Driven arm of a fast picking robot, 1,200 a year; low inertia matters. Datum: shoulder axis and the arm's mid-plane, y toward the reducer.
- Reducer flange at y = 41, behind a 0.2 friction shim: pilot bore 31.5, 6 deep. On a 50 circle, a 6 mm dowel hole 130° above the arm's line, then seven M6 threads every 45° from it, over the elbow side; a driver reaches only the first six past the base's wall. M6 x 35 screws at 14 kN, on 17 mm washers. The dowel's shank is 4.
- A cap 79.8 across and 12 deep snaps in over the screws; beads reach 80.8 from 9 deep.
- Elbow 315 out: two M8 studs, 13 collars seated at y = ±32.
- Two stop buffers, 14 wide, at y = 31, on M5 screws 56 from the axis, 36 apart, facing up and down.
- Zeroing pin: 6 mm, 55 out.
- Room at the hub: radius 50, y from −44.6 to 41; fixed stops reach y = 26.
- Torque 168 N m; crash 480, and up to 34 kN on a buffer.

The arm must be light but stiff, and 1,200 a year justify a gravity die. I cast it in A356 as a channel, open on the side away from the reducer so the core can lift out. Flanges are about 4 mm thick with 2° draft. It is deepest near the hub, about 95 mm, where bending is greatest, and tapers to the elbow. One cross rib, about 250 out, ties the flanges where the arm bends.

Near the hub its back steps in to y = 22, which clears the fixed stops at 26. A 72 mm boss reaches on to the reducer. The hub's floor is 22.8 thick, so the M6 x 35 screws get 9 mm of thread; under the washers the casting bears 14,000 / 193 = 73 MPa.

The buffers sit on a solid lug, 36 wide, with a foot along which they lie, so they can't turn on their single screws. The zeroing pin passes through the same lug. A notch through the hub's rim, 6 wide and 15 deep, lets a screwdriver in from the side to lever the cap out. The cap's skirt ends 12 deep, so a notch of that depth would give the blade no edge to lift; this one leaves 3 mm under the skirt. It is on the hub's underside, because at the back the base's wall is in the way, as it is for the seventh screw.

The part in CadQuery (millimetres):

```python
"""Inner arm."""

import math
import cadquery as cq

ARM_LENGTH = 315
ROD_SPREAD = 104
ARM_RAISED = 20
MASTER_R = 55
MASTER_D = 6
HUB_R, TIP_R, ARM_HALF, TIP_HALF, ARM_DRAFT, ARM_WALL = 46, 11, 30, 25, 2, 4
ARM_TOP, ARM_UNDER = [(60, 52), (251, 44)], [(72, -43), (248, 3)]
ARM_PARTING, HUB_BACK, CRANK = -24, 22, (76, 107)
HUB_BOSS_D, OUTPUT_FACE, SHIM_T, HUB_FLOOR, HUB_PILOT = 72, 41, 0.2, 18, 5
HUB_FACE = OUTPUT_FACE - SHIM_T
DOWEL_SHANK = (4, 10)
HUB_SPOT_D = 17.5
HUB_CAP_D = 80
RIM_HOLES = (85, 4, 15)
RIM_HOLE = (2.5, 3)
HUB_CAP_DEPTH = 12
HUB_GROOVE = (81.4, 3)
PRY_W, PRY_DEPTH = 6, 15  # 3 deeper than the cap's skirt, for the blade
LUG_W, LUG_FROM, LUG_TO, LUG_Y, LUG_FOOT, LUG_SCREW_X, LUG_THREAD = 36, 25, 80, 39, 4, 56, 9.5
BUFFER_W = 14
BUFFER_Y = 31
COLLAR_D = 13
STUD_REACH = 20
STUD_THREAD = 14
STUD_SEAT = ROD_SPREAD / 2 - STUD_REACH
FLANGE_PILOT = 31.5
FLANGE_PCD = 50
OUTPUT_DOWEL = 130
sin, cos, tan = (lambda a, f=f: f(math.radians(a)) for f in (math.sin, math.cos, math.tan))


def turned(point, angle):
    return point[0] * cos(angle) - point[1] * sin(angle), point[0] * sin(angle) + point[1] * cos(angle)


def bolt_circle(d, count, start=0):
    return [turned((d / 2, 0), start + 360 * k / count) for k in range(count)]


def barrel(d, y0, y1, at=((0, 0),)):
    """A cylinder along y, from y0 to y1, at each point."""
    plane = cq.Plane(origin=(0, y0, 0), xDir=(1, 0, 0), normal=(0, 1, 0))
    return cq.Workplane(plane).pushPoints(list(at)).circle(d / 2).extrude(y1 - y0)


def cone(d0, d1, y0, y1, x=0):
    """A frustum along y, d0 across at y0 and d1 at y1."""
    way = cq.Vector(0, math.copysign(1, y1 - y0), 0)
    return cq.Workplane(obj=cq.Solid.makeCone(d0 / 2, d1 / 2, abs(y1 - y0), cq.Vector(x, y0, 0), way))


PITCH = {5: 0.8, 8: 1.25}
CLEARANCE = {6: 6.6}


def tapped(d, depth, origin, normal):
    """A blind thread, depth deep; the core hole runs on for two pitches."""
    mouth = cq.Plane(origin=origin, xDir=(1, 0, 0), normal=normal)
    core = cq.Workplane(mouth).circle((d - PITCH[d]) / 2).extrude(-depth - 2 * PITCH[d])
    return cq.Workplane(mouth).circle(d / 2).extrude(-depth).union(core)


def border(faces):
    """The edges round a patch of faces."""
    edges = [e for f in faces for e in f.Edges()]
    return [e for e in edges if sum(e.isSame(other) for other in edges) == 1]


def polygon(points, y, radius):
    """A polygon of (x, z) points at y, with rounded corners."""
    wire = cq.Wire.makePolygon([cq.Vector(x, y, z) for x, z in points], close=True)
    return wire.fillet2D(radius, wire.Vertices())


def drafted(outline, length):
    """The outline drawn out along y, narrowing by the draft."""
    end = outline.offset2D(-abs(length) * tan(ARM_DRAFT), "intersection")[0]
    return cq.Workplane(obj=cq.Solid.makeLoft([outline, end.moved(cq.Location(cq.Vector(0, length, 0)))]))


def level(p, q, x):
    """The height at x of the line through p and q."""
    return p[1] + (q[1] - p[1]) * (x - p[0]) / (q[0] - p[0])


OUTPUT_PIN, *OUTPUT_THREADS = bolt_circle(FLANGE_PCD, 8, -OUTPUT_DOWEL)
OUTPUT_SCREWS = OUTPUT_THREADS[:6]  # the seventh lies too near the base's wall for a driver, and stays empty
LUG_HOLE = (MASTER_R, 0)


def arm_side(y):
    """The arm from the side: hub, knee and tip."""
    nose = [(ARM_LENGTH + x, z) for x, z in (turned((TIP_R, 0), a) for a in (62, 0, -101))]
    side = (
        cq.Workplane("XZ", origin=(0, y, 0))
        .moveTo(*turned((HUB_R, 0), 96))
        .lineTo(*ARM_TOP[0])
        .lineTo(*ARM_TOP[1])
        .lineTo(*nose[0])
        .threePointArc(nose[1], nose[2])
        .lineTo(*ARM_UNDER[1])
        .lineTo(*ARM_UNDER[0])
        .lineTo(*turned((HUB_R, 0), -88))
        .threePointArc((-HUB_R, 0), turned((HUB_R, 0), 96))
        .close()
        .val()
    )
    x, z = ARM_TOP[-1]
    knee = min(side.Vertices(), key=lambda v: math.hypot(v.X - x, v.Z - z))
    return side.fillet2D(14, [knee])


def arm_width(wall, open_side):
    """The room between the arm's flanks: cranked clear of the fixed stops at the hub, and narrowing to the tip."""
    knee, tip, end = ARM_TOP[-1][0], ARM_LENGTH - TIP_R, ARM_LENGTH + 2 * TIP_R
    flank = [(-2 * HUB_R, ARM_HALF), (knee, ARM_HALF), (tip, TIP_HALF), (end, TIP_HALF)]
    crank = [(-2 * HUB_R, HUB_BACK), (CRANK[0], HUB_BACK), (CRANK[1], ARM_HALF), (CRANK[1], 2 * ARM_HALF), (-2 * HUB_R, 2 * ARM_HALF)]
    room = (
        cq.Workplane("XY")
        .polyline([(x, -y - open_side) for x, y in flank] + [(x, y - wall) for x, y in flank[::-1]])
        .close()
        .extrude(2 * HUB_R, both=True)
    )
    clear = (
        cq.Workplane("XY")
        .polyline([(x, y - wall) for x, y in crank])
        .close()
        .extrude(3 * HUB_R, both=True)
        .rotate((0, 0, 0), (0, 1, 0), ARM_RAISED)
    )
    return room.cut(clear)


def long_bay_side(y, left, right):
    """The bay between hub and knee, a wall's thickness inside the arm's outline."""
    hub = HUB_R - ARM_WALL
    top = [turned((hub, 0), 96)] + [(x, z - ARM_WALL) for x, z in ARM_TOP]
    under = [turned((hub, 0), -88)] + [(x, z + ARM_WALL) for x, z in ARM_UNDER]
    meet = math.sqrt((HUB_R - 1) ** 2 - left**2)
    side = (
        cq.Workplane("XZ", origin=(0, y, 0))
        .moveTo(left, level(top[0], top[1], left))
        .lineTo(*top[1])
        .lineTo(right, level(top[1], top[2], right))
        .lineTo(right, level(under[1], under[2], right))
        .lineTo(*under[1])
        .lineTo(left, level(under[0], under[1], left))
        .lineTo(left, -meet)
        .threePointArc((HUB_R - 1, 0), (left, meet))
        .close()
        .val()
    )
    side = side.fillet2D(3, [v for v in side.Vertices() if v.X < left + 1])
    return side.fillet2D(6, [v for v in side.Vertices() if v.X > right - 1])


def arm_casting():
    knee = ARM_TOP[-1][0] - 3
    short_bay = [(knee + 3, 39), (knee + 3, 6.5), (296, -1), (296, 15)]
    bays = (
        drafted(long_bay_side(-ARM_HALF - 1, 30, knee - 2), 2 * ARM_HALF)
        .union(drafted(polygon(short_bay, -ARM_HALF - 1, 4.5), 38))
        .intersect(arm_width(ARM_WALL + 1, 5))
    )
    bays = bays.newObject(border([f for f in bays.faces().vals() if f.normalAt().y > 0.9])).fillet(2.5)
    hollow = cone(HUB_CAP_D - 4, HUB_CAP_D - 7.5, -ARM_HALF, HUB_FLOOR - 1.6).faces(">Y").edges().fillet(3)

    arm = (
        drafted(arm_side(ARM_PARTING), 2 * ARM_HALF)
        .union(drafted(arm_side(ARM_PARTING), -(ARM_HALF + ARM_PARTING + 1)))
        .intersect(arm_width(0, 0))
    )
    arm = arm.newObject(border([f for f in arm.faces().vals() if abs(f.normalAt().y) > 0.9])).fillet(1.5)
    arm = arm.union(cone(HUB_BOSS_D + 2, HUB_BOSS_D, HUB_BACK - 1, HUB_FACE))
    # The lug, and its foot, along which the buffers lie so that they can't turn on their screws
    root = LUG_W + 2 * (BUFFER_Y - HUB_BACK + 1) * tan(ARM_DRAFT)
    for width, top in ((root, LUG_Y), (root + 2 * LUG_FOOT, BUFFER_Y - BUFFER_W / 2)):
        corners = [(LUG_FROM, -width / 2), (LUG_TO, -width / 2), (LUG_TO, width / 2), (LUG_FROM, width / 2)]
        arm = arm.union(drafted(polygon(corners, HUB_BACK - 1, 3), top - HUB_BACK + 1))
    for side in (-1, 1):
        arm = arm.union(cone(COLLAR_D + 4.5, COLLAR_D + 1.5, side * (TIP_HALF - 1), side * STUD_SEAT, ARM_LENGTH))
    return arm.cut(bays).cut(hollow)


pilot, floor = FLANGE_PILOT - 0.02, HUB_CAP_DEPTH - ARM_HALF
# The hub's face, with the pilot, screws and dowel of ISO 9409-1-50-7-M6
arm = (
    arm_casting()
    .union(barrel(pilot, HUB_FACE, HUB_FACE + HUB_PILOT - 0.5))
    .union(cone(pilot, pilot - 1, HUB_FACE + HUB_PILOT - 0.5, HUB_FACE + HUB_PILOT))
    .cut(barrel(CLEARANCE[6], 0, HUB_FACE, OUTPUT_SCREWS))
    .cut(barrel(HUB_SPOT_D, 0, HUB_FLOOR, OUTPUT_SCREWS))
    .cut(barrel(DOWEL_SHANK[0], 0, HUB_FACE, [OUTPUT_PIN]))
    .cut(barrel(MASTER_D, 0, LUG_Y, [LUG_HOLE]))
)
for side in (-1, 1):
    arm = arm.cut(tapped(5, LUG_THREAD, (LUG_SCREW_X, BUFFER_Y, side * LUG_W / 2), (0, sin(ARM_DRAFT), side * cos(ARM_DRAFT))))
# The cap's seat, with a lead-in, and a notch through the rim's underside to pry it out by
arm = (
    arm.cut(barrel(HUB_CAP_D, -ARM_HALF, floor))
    .cut(cone(HUB_CAP_D + 1, HUB_CAP_D, -ARM_HALF, 0.5 - ARM_HALF))
    .cut(cq.Workplane("XY", origin=(0, -ARM_HALF, -HUB_R)).box(PRY_W, 2 * PRY_DEPTH, 20))
    .cut(barrel(HUB_GROOVE[0], floor - HUB_GROOVE[1], floor))
    .cut(barrel(RIM_HOLE[0], -ARM_HALF, RIM_HOLE[1] - ARM_HALF, bolt_circle(*RIM_HOLES)))
)
for side in (-1, 1):
    arm = arm.cut(tapped(8, STUD_THREAD + 2, (ARM_LENGTH, side * STUD_SEAT, 0), (0, side, 0)))

result = arm
```
